Needed: a part that keeps two swinging arms apart on their common axle, at the rear of a brick-built bulldozer model.

- The axle is a cross axle, 4.7 mm over its arms, and passes right through.
- The arms' facing sides are 40.2 mm apart, square to the axle.
- The hull's end wall is 8.1 mm from the axle's centre.
- The arms swing about 25° with the axle. The part may turn with them or stand still.
- When the model turns on the spot with its ripper down, about 3 N pushes sideways through the arms.
- The builder slides it on by hand, either way round.
- Dry indoor use, 20,000 a year.

A plain tube does this job. It need not grip the axle, so a round bore is enough, and the part works either way round.

It is 39.8 mm long, which leaves 0.4 mm of play between the arms so that they don't bind. The outside is 7.8 mm at the middle, well clear of the wall 8.1 mm from the axis.

Moulded in ABS, the long bore sets the shape. Two core pins meet at the middle, and each needs draft to come out. The bore is therefore 4.9 mm at the middle and opens at 0.6° to 5.3 mm at the ends, while the outside narrows to 7.4 mm. The parting line runs round the middle.

That leaves a wall of about 1 mm at the ends, or 20 mm² of bearing face. Under 3 N it carries 0.15 MPa, so nothing thicker is called for.

CAD program (CadQuery, mm):

```python
"""Arm spacer. A spacer on an axle."""

from math import radians, tan
import cadquery as cq

U = 8
GAP = 0.2
HOLE = 4.9
BEAM = U - GAP
DRAFT = 0.6
SPACER_L = 5 * U - GAP


def drafted(d, h, grows=False, draft=DRAFT):
    """A drafted round, d across at its foot."""
    top = d / 2 + h * tan(radians(draft)) * (1 if grows else -1)
    return (
        cq.Workplane("XZ")
        .polyline([(0, 0), (d / 2, 0), (top, h), (0, h)])
        .close()
        .revolve(360, (0, 0, 0), (0, 1, 0))
    )


length = SPACER_L
d = BEAM

sleeve = (
    drafted(d, length / 2)
    .cut(drafted(HOLE, length / 2, True))
    .mirror("XY", union=True)
)

result = sleeve
```
